Each of a gripper's three jaws slides 12 mm outward in a greased T-slot and carries a bolted finger, which can load it with 1.2 kN at 20 mm above its top. Measured closed, from the gripper's centre line and mounting face: the slot is 25 mm wide from 44 to 51 mm high, then 13 mm wide up to 60 mm; a 5.99 mm drive pin stands at 32.4 mm; a link with an eye of 4.25 mm radius turns on a pressed 5 mm pin at 17.5 mm and rests at 50.97 mm height; a crank corner of 4.5 mm radius is centred 10.5 mm out, 26° to one side. A cover with its underside at 57 mm reaches out to 34.5 mm and must keep chips out at full stroke, while the finger needs two bosses 12 x 14 x 4 mm with M8 threads at 42.8 and 61.8 mm, their tops at 65 mm; 900 a year.

The jaw slides under load and locates a finger, so it is 42CrMo4, milled from flat bar, hardened through and ground on guides, finger seats and pin holes. The neck is 12.95 mm wide and guides sideways. The foot is 24.5 mm wide, clear of the slot's sides, and its 55.8 mm length takes the tipping. A relief 0.4 mm deep at the neck's root lets the grinding wheel run out.

Behind the head, a tail at 56.8 mm height runs 0.2 mm under the cover. It starts 22 mm from the centre, so 0.5 mm of it is still covered at full stroke.

The drive pin's hole is 6.02 mm, free to slide. Two notches of 5 mm radius in the nose clear the crank's corner by 0.5 mm, on either side, so the link can be fitted to either hand. Shallow pockets above and below the foot hold grease.

The part in FreeCAD (millimetres):

```python
"""Master jaw, closed. x runs out from the gripper's centre line, z up from its mounting face."""

import math
import FreeCAD as App
import Part
from FreeCAD import Vector

STROKE = 12
LINK_PIN_PRESS = 0.015
DRILL_POINT = 140
HEIGHT = 60
EDGE = 0.3
NECK_W = 13
FOOT_W = 25
GUIDE_FLOOR, GUIDE_ROOF = 44, 51
NECK_PLAY, FOOT_PLAY = 0.05, 0.04  # sideways and upward; the widest neck still runs in the narrowest slot, and each foot is ground to suit
FOOT_SIDE_PLAY = 0.5
COVER_T = 3
COVER_U = 34.5
COVER_Z = HEIGHT - COVER_T
JAW_U = 52.3
BOSS_L, BOSS_W, BOSS_H = 14, 12, 4
BOSS_PITCH = 19
JAW_TOP = 65
JAW_END_U = JAW_U + (BOSS_PITCH + BOSS_L) / 2
JAW_HEAD_U = JAW_U - (BOSS_PITCH + BOSS_L) / 2
FINGER_THREAD, FINGER_DRILL, FINGER_SINK = 8, 6.8, 8.4  # ISO metric M8, for the user's fingers, which the ground bosses (12 h7) and cross groove (5 H7) locate
FINGER_TAP_DEPTH, FINGER_DRILL_DEPTH = 12, 15.5
TAIL_LAP = 0.5  # so much of the tail is still under the cover at full stroke
TAIL_U, TAIL_TOP = COVER_U - STROKE - TAIL_LAP, COVER_Z - 0.2  # the step that keeps the slot shut against chips
NOSE_U, NOSE_NOTCH_R, FOOT_CORNER_R = 13, 5, 1  # the notches clear the crank's corners
STEP_R = 0.5  # in the corners of the tail's two steps
RELIEF_H, RELIEF_DEPTH = 1, 0.4  # run-out for the grinding wheel at the root of the neck
GREASE_W, GREASE_DEPTH, GREASE_V, GREASE_FROM, GREASE_TO = 2.5, 0.4, 9.5, 22, 61  # pockets above and below the foot
FOOT_BOTTOM, FOOT_TOP = GUIDE_FLOOR + FOOT_PLAY / 4, GUIDE_ROOF - 3 * FOOT_PLAY / 4
FOOT_BEVEL_V = 9.5  # the chamfer on the foot's outer end stops short of the neck
DRIVE_PIN_U = 32.4
DRIVE_HOLE_D, DRIVE_HOLE_SINK = 6.02, 6.6  # the pin is free to slide, so that its own guide and the T-slot don't fight
CRANK_R, LINK_L, JAW_PIN_U = 10.5, 21, 17.5  # a link stands 30 degrees off its jaw's travel at most
LINK_PIN_D = 5
UP, DOWN = Vector(0, 0, 1), Vector(0, 0, -1)


def angle_between(a, b, opposite):
    """The angle between two sides of a triangle."""
    return math.degrees(math.acos((a**2 + b**2 - opposite**2) / (2 * a * b)))


CRANK_CLOSED = angle_between(JAW_PIN_U, CRANK_R, LINK_L)


def edges_at_height(shape, z):
    """The edges whose centres lie at that height."""
    return [e for e in shape.Edges if abs(e.CenterOfMass.z - z) < 1e-3]


def edges_centred(shape, *points):
    """The edges whose centres lie at the points."""
    return [e for e in shape.Edges if any((e.CenterOfMass - p).Length < 1e-3 for p in points)]


def hole(top, steps, sink, point=DRILL_POINT):
    """A stepped hole down from the top: (diameter, depth) of each step, a 90 degree sink and the drill's point."""
    last_d, last_depth = steps[-1]
    tip_h = last_d / 2 / math.tan(math.radians(point / 2))
    parts = [Part.makeCylinder(d / 2, depth, top, DOWN) for d, depth in steps]
    parts.append(Part.makeCone(last_d / 2, 0, tip_h, top - Vector(0, 0, last_depth), DOWN))
    parts.append(Part.makeCone(sink / 2, 0, sink / 2, top, DOWN))
    return parts[0].multiFuse(parts[1:]).removeSplitter()


def foot_block():
    """Both notches are cut, so the links may be fitted to either hand."""
    width, height = FOOT_W - FOOT_SIDE_PLAY, FOOT_TOP - FOOT_BOTTOM
    block = Part.makeBox(JAW_END_U - NOSE_U, width, height, Vector(NOSE_U, -width / 2, FOOT_BOTTOM))
    block = block.makeFillet(FOOT_CORNER_R, edges_at_height(block, (FOOT_BOTTOM + FOOT_TOP) / 2))
    for side in (-1, 1):
        # Swung round from the far side, which keeps the cylinder's seam out of the notch
        notch = Part.makeCylinder(NOSE_NOTCH_R, height + 2, Vector(-CRANK_R, 0, FOOT_BOTTOM - 1))
        notch.rotate(Vector(0, 0, 0), UP, 180 + side * (120 - CRANK_CLOSED))
        block = block.cut(notch)
    return block


def grease_pocket(v, z):
    """A slot along x, cut to the grease depth on either side of z."""
    r, low = GREASE_W / 2, z - GREASE_DEPTH
    a, b = Vector(GREASE_FROM, v - r, low), Vector(GREASE_TO, v - r, low)
    c, d = Vector(GREASE_TO, v + r, low), Vector(GREASE_FROM, v + r, low)
    outline = Part.Wire([
        Part.LineSegment(a, b).toShape(),
        Part.Arc(b, Vector(GREASE_TO + r, v, low), c).toShape(),
        Part.LineSegment(c, d).toShape(),
        Part.Arc(d, Vector(GREASE_FROM - r, v, low), a).toShape(),
    ])
    return Part.Face(outline).extrude(Vector(0, 0, 2 * GREASE_DEPTH))


neck_w = NECK_W - NECK_PLAY
bosses = [(JAW_U + side * BOSS_PITCH / 2, 0) for side in (-1, 1)]

# Foot, with broken edges and grease pockets
jaw = foot_block()
jaw = jaw.makeChamfer(EDGE, edges_at_height(jaw, FOOT_BOTTOM) + edges_at_height(jaw, FOOT_TOP))
jaw = jaw.fuse(Part.makeBox(2 * EDGE, 2 * FOOT_BEVEL_V, 2 * EDGE,
                            Vector(JAW_END_U - 2 * EDGE, -FOOT_BEVEL_V, FOOT_TOP - 2 * EDGE))).removeSplitter()
for z in (FOOT_BOTTOM, FOOT_TOP):
    for side in (-1, 1):
        jaw = jaw.cut(grease_pocket(side * GREASE_V, z))

# Tail and head
for start, top in ((TAIL_U, TAIL_TOP), (JAW_HEAD_U, JAW_TOP - BOSS_H)):
    jaw = jaw.fuse(Part.makeBox(JAW_END_U - start, neck_w, top - FOOT_TOP,
                                Vector(start, -neck_w / 2, FOOT_TOP))).removeSplitter()
for side in (-1, 1):
    jaw = jaw.cut(Part.makeBox(JAW_END_U, 2 * RELIEF_DEPTH, GUIDE_ROOF + RELIEF_H - FOOT_TOP,
                               Vector(JAW_U - JAW_END_U / 2, side * neck_w / 2 - RELIEF_DEPTH, FOOT_TOP)))
jaw = jaw.removeSplitter()
for corner in (Vector(TAIL_U, 0, FOOT_TOP), Vector(JAW_HEAD_U, 0, TAIL_TOP)):
    jaw = jaw.makeFillet(STEP_R, edges_centred(jaw, corner))
tail_mid = (GUIDE_ROOF + RELIEF_H + TAIL_TOP) / 2
jaw = jaw.makeChamfer(EDGE, edges_centred(jaw, *[Vector(TAIL_U, side * neck_w / 2, tail_mid) for side in (-1, 1)]))

# Finger seats and pin holes
for u, v in bosses:
    jaw = jaw.fuse(Part.makeBox(BOSS_L, BOSS_W, BOSS_H,
                                Vector(u - BOSS_L / 2, v - BOSS_W / 2, JAW_TOP - BOSS_H)))
jaw = jaw.removeSplitter()
jaw = jaw.makeChamfer(EDGE, edges_at_height(jaw, JAW_TOP))
for u, v in bosses:
    steps = [(FINGER_THREAD, FINGER_TAP_DEPTH), (FINGER_DRILL, FINGER_DRILL_DEPTH)]
    jaw = jaw.cut(hole(Vector(u, v, JAW_TOP), steps, FINGER_SINK))
jaw = jaw.cut(hole(Vector(DRIVE_PIN_U, 0, TAIL_TOP), [(DRIVE_HOLE_D, TAIL_TOP - GUIDE_FLOOR)], DRIVE_HOLE_SINK))
# The countersink also runs into the fillet at the foot of the head
clearance = Part.makeCylinder(DRIVE_HOLE_SINK / 2, 2 * STEP_R, Vector(DRIVE_PIN_U, 0, TAIL_TOP))
clearance.rotate(Vector(DRIVE_PIN_U, 0, 0), UP, 180)
jaw = jaw.cut(clearance)
jaw = jaw.cut(hole(Vector(JAW_PIN_U, 0, FOOT_TOP), [(LINK_PIN_D - LINK_PIN_PRESS, FOOT_TOP - GUIDE_FLOOR)],
                   LINK_PIN_D + 2 * EDGE))

result = jaw
Part.show(result)
```
